A cart's controller counts pulses from a 20 mm axle to hold its speed and notice a stall, and needs one at least every 110 mm of travel; one turn of the axle is 817 mm. This part carries disc magnets, 6 mm across and 3 mm thick, past a fixed sensor that points at the shaft, with its tip 27 mm from the shaft's centre and a working gap of about 2 mm. Along the shaft, a sprocket hub begins 17.6 mm from the sensor's axis; the axle turns at up to 60 rpm in damp air, and we build 200 a year.

Seven magnets would give a pulse every 117 mm, so the ring has eight, for 102 mm. Aluminium does not short the magnets' field as steel would, and it turns quickly from bar. Anodising protects it.

The outside diameter of 50 mm leaves 2 mm to the sensor. The pockets are 3.2 mm deep, so each glued magnet sits just below the rim and cannot touch it. All eight are glued with the same pole outward, the one that the sensor answers to: a reversed magnet could give no pulse, and leave 204 mm between those of its neighbours.

A width of 16 mm leaves 5 mm of metal on either side of a pocket and keeps the ring 9.6 mm from the sprocket hub.

An M6 set screw fixes the ring to the axle. Its hole lies midway between two pockets, and the 15 mm wall hides a 12 mm screw completely. Pockets and screw hole are drilled in one jig.

The part in CadQuery (millimetres):

```python
"""Magnet ring. Z is the shaft's axis; z = 0 is the end toward the sprocket hub, 8 mm from the sensor's axis."""

import cadquery as cq

AXLE_D = 20
SLIP = 0.05  # F8 bores on the axle, which is stock bar
RING_D = 50
RING_WIDTH = 16
MAGNETS = 8
MAGNET_D = 6
MAGNET_THICK = 3
MAGNET_POCKET_D, MAGNET_POCKET = MAGNET_D + 0.1, MAGNET_THICK + 0.2

r, hole = RING_D / 2, (AXLE_D + SLIP) / 2
part = (
    cq.Workplane("XZ")
    .polyline([(hole + 0.5, 0), (r - 0.5, 0), (r, 0.5), (r, RING_WIDTH), (hole, RING_WIDTH), (hole, 0.5)])
    .close()
    .revolve(360, (0, 0), (0, 1))
)

pocket = (
    cq.Workplane("YZ", origin=(r - MAGNET_POCKET, 0, RING_WIDTH / 2))
    .circle(MAGNET_POCKET_D / 2)
    .extrude(MAGNET_POCKET)
)
for k in range(MAGNETS):
    part = part.cut(pocket.rotate((0, 0, 0), (0, 0, 1), (k + 0.5) * 360 / MAGNETS))

part = part.cut(cq.Workplane("XZ", origin=(0, 0, RING_WIDTH / 2)).circle(6 / 2).extrude(-r))

result = part
```
